- Top plate of a robot's lift: meets a 150 kg hospital cart from below.
- Datum: centre of the steel carrier plate's top face, which the deck lies on.
- Cart's load face starts 45 mm above the datum. Deck with 18 mm cones must pass 10 mm below it, and 50 mm of lift must raise the cart at least 10 mm.
- Four cones on a 316 mm square, each with a 19.9 mm spigot 3.5 mm long and an M8 thread. While cups slide home, two cones may carry everything: 740 N each.
- Carrier stands on four jacks at (±143, ±105). Screw heads there, and at (190, 148) and (-190, -148), rise 5 mm with 18 mm washers.
- Cart sensors at (26, 99) and (-26, -99) look up through the deck.
- Carrier is 4 mm thick, with M4 threads for the deck at (±268, 0), (±172, 0), (±143, ±38), (±171, ±102), (±150, ±119) and (±52, ±124). Round the cones it is cut away beyond y = ±150, so their M8 screw heads can hang 8 mm below the deck.
- Body below: 700 x 500 mm, rounded. Drips and wiping. 40 a year.

The heights allow 5 to 17 mm of thickness. I take 10 mm: the cones then clear the cart by 17 mm and the lift raises the cart 15 mm. A cone stands 55 mm from its jack, so 740 N gives 41 Nm. Over an 80 mm strip of the plate alone, less 29 mm for the pocket and screw hole there, that is about 48 MPa, low for 6061-T6.

At forty a year it is milled from rolled plate, underside first. Pockets 19 mm wide and 6 mm deep swallow the carrier's screw heads, so the deck lies flat. Each cone gets a 20 mm recess, 4 mm deep, which takes side push off its screw. Two openings of 92 x 24 mm, with a ledge for a flush window, let the sensors see.

The outline is 574 x 394 mm with bowed ends and 42 mm corners, inside the body. Twenty M4 screws are sunk below the surface. Shallow lines divide the top, and it is powder coated with the four cone recesses masked: 0.06 mm of powder on each wall would narrow them by 0.12 mm, and the spigots have only 0.1 mm of play.

CAD program (build123d, mm):

```python
"""Deck. Its top face is at z = 0, 10 mm above the brief's datum."""

from build123d import *

BOND = 0.1
DECK_L, DECK_W, DECK_T, DECK_BOW, DECK_R, DECK_EDGE = 574, 394, 10, 420, 42, 1.5
LINE_X, LINE_Y, LINE_W, LINE_DEEP = 96, 79, 2.5, 1
CONE_AT = 158
CONE_SPIGOT, CONE_SUNK = 20, 4
PATCH_X, PATCH_Y, PATCH_L, PATCH_W, PATCH_T, PATCH_R, PATCH_LEDGE = 26, 99, 100, 32, 2, 4.5, 4
DECK_SCREW_QUARTER = [(268, 0), (172, 0), (143, 38), (171, 102), (150, 119), (52, 124)]
DECK_CBORE_D, DECK_CBORE_DEEP = 10, 6
HEAD_POCKET_D, HEAD_POCKET_DEEP = 19, 6
PITCH = 9.525
JACK_X, JACK_Y = 15 * PITCH, 11 * PITCH
GUIDE_X, GUIDE_Y = 190, 148
CLEAR = {3: 3.4, 4: 4.5, 5: 5.5, 6: 6.6, 8: 9}
CUT = Mode.SUBTRACT
SIDES = (1, -1)


def grid(along, across, at=(0, 0)):
    """The corners of a rectangle; two points if one side is 0."""
    return list(dict.fromkeys((at[0] + i * along / 2, at[1] + j * across / 2) for i in SIDES for j in SIDES))


def quartered(points):
    return [p for x, y in points for p in grid(2 * x, 2 * y)]


def both_ends(points):
    """The points, then the same turned half round."""
    return [(s * x, s * y) for s in SIDES for x, y in points]


def level(z):
    return Plane.XY.offset(z)


def discs(points, d, plane=Plane.XY):
    with BuildSketch(plane) as sketch:
        with Locations(*points):
            Circle(d / 2)
    return sketch.sketch


def panes(points, length, width, radius=0, plane=Plane.XY):
    with BuildSketch(plane) as sketch:
        with Locations(*points):
            RectangleRounded(length, width, radius) if radius else Rectangle(length, width)
    return sketch.sketch


JACKS = [(JACK_X, -JACK_Y), (JACK_X, JACK_Y), (-JACK_X, JACK_Y), (-JACK_X, -JACK_Y)]
GUIDES = both_ends([(GUIDE_X, GUIDE_Y)])
CONES = quartered([(CONE_AT, CONE_AT)])
PATCHES = both_ends([(PATCH_X, PATCH_Y)])
DECK_SCREWS = quartered(DECK_SCREW_QUARTER)


def deck_outline(length, width, radius):
    with BuildSketch() as outline:
        Rectangle(2 * length, width)
        for s in SIDES:
            with Locations((s * (DECK_BOW - DECK_L / 2), 0)):
                Circle(DECK_BOW - (DECK_L - length) / 2, mode=Mode.INTERSECT)
        fillet([v for v in outline.vertices() if abs(v.Y) > width / 4], radius)
    return outline.sketch


with BuildPart() as deck:
    extrude(deck_outline(DECK_L, DECK_W, DECK_R), amount=-DECK_T)
    chamfer(deck.edges().group_by(Axis.Z)[-1], DECK_EDGE)
    extrude(panes(grid(2 * LINE_X, 0), LINE_W, 2 * DECK_W), amount=-LINE_DEEP, mode=CUT)
    extrude(panes(grid(0, 2 * LINE_Y), 2 * DECK_L, LINE_W), amount=-LINE_DEEP, mode=CUT)
    extrude(panes(PATCHES, PATCH_L, PATCH_W, PATCH_R), amount=-PATCH_T - BOND, mode=CUT)
    extrude(panes(PATCHES, PATCH_L - 2 * PATCH_LEDGE, PATCH_W - 2 * PATCH_LEDGE, PATCH_R), amount=-DECK_T, mode=CUT)
    with Locations(*DECK_SCREWS):
        CounterBoreHole(CLEAR[4] / 2, DECK_CBORE_D / 2, DECK_CBORE_DEEP)
    with Locations(*CONES):
        CounterBoreHole(CLEAR[8] / 2, CONE_SPIGOT / 2, CONE_SUNK)
    extrude(discs(JACKS + GUIDES, HEAD_POCKET_D, level(-DECK_T)), amount=HEAD_POCKET_DEEP, mode=CUT)

result = deck.part
```
